- The floor of a drone's nose: it carries three circuit boards, the nose cover and a camera.
- Datum: centre plane X 0, ground Z 0, frame origin Y 0; the nose points to -Y. Millimetres.
- Cross member above: flat underside at Z 450, Y -370 to -320; M4 threads at X +/-30 and +/-70, Y -345.
- Boards: undersides at Z 416, centres at Y -434. Two are 110 x 76, at X 27 and -86; one is 56 x 76, at X 113. Their holes are 5 mm from the edges.
- Lid over the boards: 298 x 95, underside at Z 432, on 3 mm foam; eight 2.9 mm tapping screws at X +/-48 and +/-142, Y -476.5 and -392.
- Nose cover: M3 screws at Y -484 and -452, Z 442, near X +/-185. It is 2.5 mm thick and goes outside the tray; its front is at Y -503.
- Camera bracket below, at Z 405: two 3.5 mm tapping screws at X +/-15, Y -466. The camera's 3 mm cable comes up through the floor at X -42, Y -485.
- Water enters the nose through open vents.
- Load: about 2.5 kg in all, three times that on landing.
- 20,000 a year.

Water will get into the nose, so the tray keeps it from the boards instead of keeping it out. A wall 1.8 mm thick surrounds them up to Z 430, which squeezes the lid's 3 mm foam to 2 mm. Four 5 mm drains outside the wall let the rest run off.

The whole nose hangs from its rear edge. On landing, 75 N about 80 mm ahead of the cross member gives 6 N m. A tongue, 176 mm wide and 3 mm thick, goes under the member. Five ribs below it deepen to about 30 mm toward the tray.

Glass-filled nylon gives that stiffness in one moulding with 2.5 mm walls. Posts lift the boards 8.5 mm off the floor and take tapping screws. The cover is removed more often, so lugs inside the side walls hold metal M3 inserts, in holes drilled square to the sloping sides.

The part in build123d (millimetres):

```python
"""Nose tray."""

import math
from collections import namedtuple
from functools import cache
from build123d import *

Bore = namedtuple("Bore", "at along d depth tap", defaults=[False])
X = Vector(1, 0, 0)
Z = Vector(0, 0, 1)
SIDES = (1, -1)
CLEAR = {2.9: 3.3, 3: 3.4, 3.5: 4, 4: 4.5, 5: 5.5, 6: 6.6, 8: 8.4}
PILOT, INSERT = {2.9: 2.3, 3.5: 2.7}, {3: 4, 4: 5}
DRAFT = 1
WALL = 2.5
DECK_Z, DECK_SLOPE = 555, 11  # the height of the drone's frame at y = 0, and its slope; it climbs toward the tail
MEMBER_Y = {"front": -345, "rear": 197}
MEMBER_FOOT = -38
NOSE_R = 8
NOSE_SIDE, NOSE_FRONT = (184, -503, 480, -5, -1.5), (0, -504, 480, -90, -2)
NOSE_SCREWS = [(-484, 442), (-452, 442)]  # y, z on each side
TRAY_FLOOR, TRAY_BACK, BOARD_Y, BOARD_Z = 405, -384, -434, 416
NOSE_BOARDS = {"Avionics board": (27, 110, 76), "Radio board": (113, 56, 76), "Spray board": (-86, 110, 76)}  # x, width, length
DAM = (146, 42)
DAM_TOP = 430
BOARD_SEAL_T = 3
LID_SCREWS, TRAY_DRAINS = [(x, y) for x in (-142, -48, 48, 142) for y in (-42.5, 42)], [(side * 150, y) for side in SIDES for y in (-25, 25)]
BOARD_MARGIN = 5
GIMBAL_SCREWS = [(-15, -466), (15, -466)]
GIMBAL_LEAD = (-42, -485)
BELLY_SCREWS = [(30, 0), (70, 0)]  # in the cross members


def at_x(x):
    """The sketch plane with coordinates y, z."""
    return Plane.YZ.offset(x)


def at_z(z):
    return Plane.XY.offset(z)


def polar(r, angle):
    return r * math.cos(math.radians(angle)), r * math.sin(math.radians(angle))


def tan(angle):
    return math.tan(math.radians(angle))


def spot(frame, *point):
    """A point of that frame, in the frame's parent."""
    return (frame * Pos(*point)).position


def way(frame, direction):
    return spot(frame, direction) - frame.position


def outline(corners, on=Plane.XY):
    """A sketch through corners (u, v) or (u, v, radius)."""
    points, arcs, ends = [Vector(c[0], c[1]) for c in corners], [], []
    for k, (here, corner) in enumerate(zip(points, corners)):
        r = corner[2] if len(corner) > 2 else 0
        back, ahead = (points[k - 1] - here).normalized(), (points[(k + 1) % len(points)] - here).normalized()
        half = math.radians(back.get_angle(ahead)) / 2
        ends.append((here + back * (r / math.tan(half)), here + ahead * (r / math.tan(half))))
        if r:
            arcs.append(Edge.make_three_point_arc(ends[k][0], here + (back + ahead).normalized() * (r / math.sin(half) - r), ends[k][1]))
    lines = [Edge.make_line(a[1], b[0]) for a, b in zip(ends, ends[1:] + ends[:1])]
    return on * Face(Wire(lines + arcs))


def oblong(u0, u1, v0, v1, r=0, on=Plane.XY):
    return outline([(u0, v0, r), (u1, v0, r), (u1, v1, r), (u0, v1, r)], on)


def disc(d, u=0, v=0, on=Plane.XY):
    return on * (Pos(u, v) * Face(Wire.make_circle(d / 2)))


def pad(sketches, reach, draft=0, mode=Mode.ADD):
    """Extrudes sketches along the vector reach, narrowing by the draft."""
    faces = [f if f.normal_at().dot(reach) > 0 else -f for f in (sketches if isinstance(sketches, list) else [sketches])]
    return extrude(faces, reach.length, taper=draft, mode=mode)


def pocket(sketches, reach, draft=0):
    pad(sketches, reach, draft, Mode.SUBTRACT)


def prism(sketches, reach, draft=0):
    """An extrusion that is a tool body only."""
    return pad(sketches, reach, draft, Mode.PRIVATE)


def drill(bores):
    """Through holes; a tapped one stands at its major diameter."""
    add([Solid.make_cylinder(b.d / 2, b.depth, Plane(Vector(b.at), z_dir=b.along)) for b in bores], mode=Mode.SUBTRACT)


def faceted(facets, radius, inset=0):
    """A convex body with rounded edges, symmetric in x. A facet is a point on it, and the heading (from +x toward +y) and rise of its normal."""
    block = Solid.make_box(3000, 3000, 3000, Plane((-1500, -1500, -1500)))
    for x, y, z, heading, rise in facets:
        level, up = polar(1, rise)
        across, along = polar(level, heading)
        for side in SIDES if abs(across) > 1e-6 else (1,):
            normal = Vector(side * across, along, up)
            block = block.split(Plane(Vector(side * x, y, z) - normal * radius, z_dir=normal), Keep.BOTTOM)
    return block.offset_3d([], radius - inset)


def on_facet(facet, x=None, y=None, z=None, side=1):
    """The place on a facet that has two given coordinates: z is its normal, and x lies level."""
    level, up = polar(1, facet[4])
    normal, given = (*polar(level, facet[3]), up), (x, y, z)
    off = sum(n * (g - f) for n, g, f in zip(normal, given, facet) if g is not None)
    x, y, z = (f - off / n if g is None else g for n, g, f in zip(normal, given, facet))
    normal = Vector(side * normal[0], *normal[1:])
    return Plane((side * x, y, z), x_dir=Z.cross(normal), z_dir=normal).location


def member_frame(end):
    return Pos(0, MEMBER_Y[end], DECK_Z + MEMBER_Y[end] * tan(DECK_SLOPE))


SKIRT_SEATS = [on_facet(NOSE_SIDE, y=y, z=z, side=side) for side in SIDES for y, z in NOSE_SCREWS]


def board_holes(width, length):
    return [(x * (width / 2 - BOARD_MARGIN), y * (length / 2 - BOARD_MARGIN)) for x in SIDES for y in SIDES]


TRAY_RIM = spot(member_frame("front"), 0, 0, MEMBER_FOOT).Z
TRAY_BORES = [Bore(spot(p, 0, 0, -WALL), way(p, -Z), INSERT[3], 4.6) for p in SKIRT_SEATS]
BOARD_POSTS = [(x + u, BOARD_Y + v) for x, *size in NOSE_BOARDS.values() for u, v in board_holes(*size)]
BOX, LID_Z = Pos(0, BOARD_Y), DAM_TOP + BOARD_SEAL_T * 2 / 3


def tray_body(inset=0):
    walls = [(*spot(on_facet(f, x=f[0], z=f[2]) if f is NOSE_FRONT else on_facet(f, y=f[1], z=f[2]), 0, 0, -WALL), *f[3:]) for f in (NOSE_SIDE, NOSE_FRONT)]
    facets = [*walls, (184, -440, 430, -3, -52), (0, -499, 430, -90, -33), (0, TRAY_BACK, TRAY_RIM, 90, -2), (0, 0, TRAY_FLOOR, 0, -90), (0, 0, 490, 0, 90)]
    return faceted(facets, NOSE_R, inset)


@cache
def make_nose_tray(machined=True):
    """Carries the shell, and the boards in a sealed box; what comes in by the vents drains off round that. Its tongue is screwed under the front cross member."""
    floor, tongue = at_z(TRAY_FLOOR + WALL), MEMBER_Y["front"] + 14
    with BuildPart() as tray:
        add(tray_body())
        pad(oblong(-88, 88, TRAY_BACK - 8, tongue, 5, at_z(TRAY_RIM)), Z * -3, DRAFT)
        ribs = prism([oblong(x - 1.3, x + 1.3, TRAY_BACK - 8, tongue, on=at_z(TRAY_RIM - 3)) for x in (-82, -50, 0, 50, 82)], Z * -32, 0.7)
        add(ribs & prism(outline([(TRAY_BACK - 8, TRAY_RIM), (tongue - 3, TRAY_RIM), (tongue - 3.2, TRAY_RIM - 5), (TRAY_BACK - 8, TRAY_RIM - 34)], at_x(-90)), X * 180))
        add(tray_body(WALL), mode=Mode.SUBTRACT)
        lugs = [oblong(x - 6.4, x + 6.4, y - 4.2, y + 4.2, 1, at_z(TRAY_RIM + 1)) for x, y, _ in (p.position for p in SKIRT_SEATS)]
        add(prism(lugs, Z * -40, -DRAFT) & tray_body(1))
        split(bisect_by=at_z(TRAY_RIM), keep=Keep.BOTTOM)
        pad([disc(6.4, *at, floor) for at in BOARD_POSTS], Z * (BOARD_Z - TRAY_FLOOR - WALL), DRAFT)
        pad([disc(7.2, *at, floor) for at in GIMBAL_SCREWS], Z * 6, DRAFT)
        dam = lambda i: BOX * oblong(i - DAM[0], DAM[0] - i, i - DAM[1], DAM[1] - i, 3 - i, at_z(DAM_TOP))
        down = Z * (TRAY_FLOOR + 1.5 - DAM_TOP)
        add(prism(dam(0), down, -0.6) - prism(dam(1.8), down, 0.6))
        add(prism([BOX * disc(5.6, *at, at_z(LID_Z)) for at in LID_SCREWS], Z * (TRAY_FLOOR + 1.5 - LID_Z), -0.6) & tray_body(1))
        pocket([BOX * disc(PILOT[2.9], *at, at_z(LID_Z)) for at in LID_SCREWS], Z * -9)
        pocket([disc(PILOT[2.9], *at, floor) for at in BOARD_POSTS], Z * 9)
        pocket([disc(PILOT[3.5], *at, at_z(TRAY_FLOOR)) for at in GIMBAL_SCREWS], Z * 7.2)
        pocket([disc(5, *GIMBAL_LEAD, at_z(TRAY_FLOOR)), *(BOX * disc(5, *at, at_z(TRAY_FLOOR)) for at in TRAY_DRAINS)], Z * 16)
        pocket([disc(CLEAR[4], side * x, MEMBER_Y["front"] + y, at_z(TRAY_RIM)) for x, y in BELLY_SCREWS for side in SIDES], Z * -3)
        if machined:
            drill(TRAY_BORES)
    return tray.part


result = make_nose_tray()
```
